Between the wheels on a tractor's right side, a cover is needed for the fuel tank and its trough. Sizes run out from the tractor's middle, rearward from the front axle, and up from the ground.

- It mounts on a flat backing plate 412 mm out.
- Tank and trough reach 403 mm out, from 1,181 to 2,009 mm rearward; the trough's underside is 700 mm up. The tank's top is 1,106 mm up, but the plate behind and the panel over this one cover it above 920 mm, and ahead of 1,430 mm rearward already above 760 mm.
- The plate behind has a window, roughly 1,420 to 1,900 mm rearward and 680 to 870 mm up. Air must pass through cover and window.
- Rear tyre: its inner side is 565 mm out and its front edge 1,820 mm rearward. Keep 30 mm off it.
- Stones, pressure washing, sun and frost.
- In the customer's colour; 150 a year.

A shallow shell is enough, as everything behind it stays inside the backing plate. I form it from 6 mm ASA sheet over one mould and paint it. The draw is at most 140 mm, but the sheet stretches to about 1.7 times the area of its opening. That leaves 3.5 mm on average, close to the 4 mm drawn; 4 mm sheet would leave only 2.4 mm.

It is two convex blocks of flat facets run into one. The upper one reaches back to about 2,030 mm but stays within 528 mm of the middle, which leaves 37 mm to the rear tyre, or 35 mm where the sheet keeps its full 6 mm. Its rear edge runs down almost upright, about 20 mm behind the trough's end; an edge that slants forward to about 1,900 mm at the trough's underside would leave up to 110 mm of the trough bare. I ask the backing plate's designer to follow it, by moving that plate's lower rear corner from about 1,845 to 2,030 mm rearward. The lower one bulges to about 550 mm, but only well ahead of that tyre. All outside edges have 14 mm radii, which limits the sheet's thinning there, and the sides lean at least 5 degrees, which lets the part release.

For air the router cuts six slanted slots, 16 mm wide and 181 mm long, mostly in front of the upper rear part of the window. At a pitch of 38 mm along the tractor they leave bars of about 9 mm.

Water that comes in through the slots drains through two notches in the rim, where the floor meets the backing plate, each 15 mm wide and 10 mm deep: one at the front end of the lower block's floor, one at the rear end of the upper block's. Without them almost 10 litres could stay in the part and crack it in frost, as its floor is about 455 mm up but the window starts at 680 mm.

CAD program (CadQuery, mm):

```python
"""Right pod."""

import math
import cadquery as cq

SKIN = 4
SKIN_R = 14
PANEL_X, BACK_T, GLUE = 407, 5, 0.1
POD_BLOCKS = [
    [((506, 2015, 906), (506, 1440, 914), (528, 1700, 750)), ((528, 1870, 750), (528, 1545, 750), (511, 1700, 628)),
     ((506, 2015, 906), (506, 1440, 914), (407, 1440, 924)), ((506, 2015, 906), (511, 2010, 628), (407, 2035, 906)),
     ((511, 1830, 628), (511, 1600, 630), (407, 1600, 620)), ((506, 1430, 914), (528, 1220, 765), (407, 1410, 914)),
     ((528, 1230, 750), (511, 1230, 628), (407, 1210, 750))],
    [((530, 1560, 745), (552, 1200, 738), (496, 1300, 465)), ((540, 1500, 742), (552, 1200, 738), (515, 1300, 768)),
     ((515, 1640, 640), (496, 1390, 468), (407, 1665, 640)), ((530, 1560, 745), (515, 1625, 630), (407, 1620, 745)),
     ((496, 1390, 466), (496, 1230, 460), (407, 1230, 450)), ((552, 1160, 738), (496, 1200, 462), (407, 1130, 738)),
     ((515, 1500, 760), (515, 1200, 752), (407, 1200, 765))],
]
LOUVRES, LOUVRE_PITCH, LOUVRE_W, LOUVRE_TOP, LOUVRE_FOOT = 6, 38, 16, (1955, 878), (1832, 768)
POD_DRAINS, DRAIN_W, DRAIN_DEPTH = [(1210, 450), (2000, 617)], 15, 10  # notches in the rim, at the low end of each block's floor: y, z


def facet_plane(corners, inside, inset=0):
    """The plane of a facet, facing away from a point inside, and set in by inset."""
    a, b, c = (cq.Vector(*p) for p in corners)
    out = (b - a).cross(c - a).normalized()
    if out.dot(inside - a) > 0:
        out = out * -1
    return cq.Plane(origin=a - out * inset, normal=out)


def middle(facets):
    corners = [cq.Vector(*p) for facet in facets for p in facet]
    return sum(corners, cq.Vector()) * (1 / len(corners))


def faceted(facets, inset):
    """A convex block between flat facets, set in from them, with rounded edges."""
    centre = middle(facets)
    block = cq.Workplane("XY").box(1100, 2000, 1100).translate(centre)
    for facet in facets:
        outside = cq.Workplane(facet_plane(facet, centre, SKIN_R)).box(5000, 5000, 5000, centered=(True, True, False))
        block = block.cut(outside)
    block = block.solids()
    return block.shell(SKIN_R - inset).union(block)


def pod_body(inset):
    upper, lower = POD_BLOCKS
    return faceted(upper, inset).union(faceted(lower, inset))


def pod_trim():
    (top_y, top_z), (foot_y, foot_z) = LOUVRE_TOP, LOUVRE_FOOT
    length = math.hypot(top_y - foot_y, top_z - foot_z) + LOUVRE_W
    angle = math.degrees(math.atan2(top_z - foot_z, top_y - foot_y))
    centres = [((top_y + foot_y) / 2 - k * LOUVRE_PITCH, (top_z + foot_z) / 2) for k in range(LOUVRES)]
    return (
        cq.Workplane("YZ", origin=(PANEL_X + BACK_T + GLUE, 0, 0))
        .moveTo(1600, 700)
        .rect(1200, 700)
        .pushPoints(centres)
        .slot2D(length, LOUVRE_W, angle)
        .extrude(500)
    )


def make_left_pod():
    """The skin of a faceted body, as far as it stands over its trim line."""
    pod = pod_body(0).cut(pod_body(SKIN)).intersect(pod_trim())
    for y, z in POD_DRAINS:
        drain = cq.Workplane("XY").box(2 * DRAIN_DEPTH, DRAIN_W, 20).translate((PANEL_X + BACK_T + GLUE, y, z))
        pod = pod.cut(drain)
    return pod


result = make_left_pod().mirror("YZ")
```
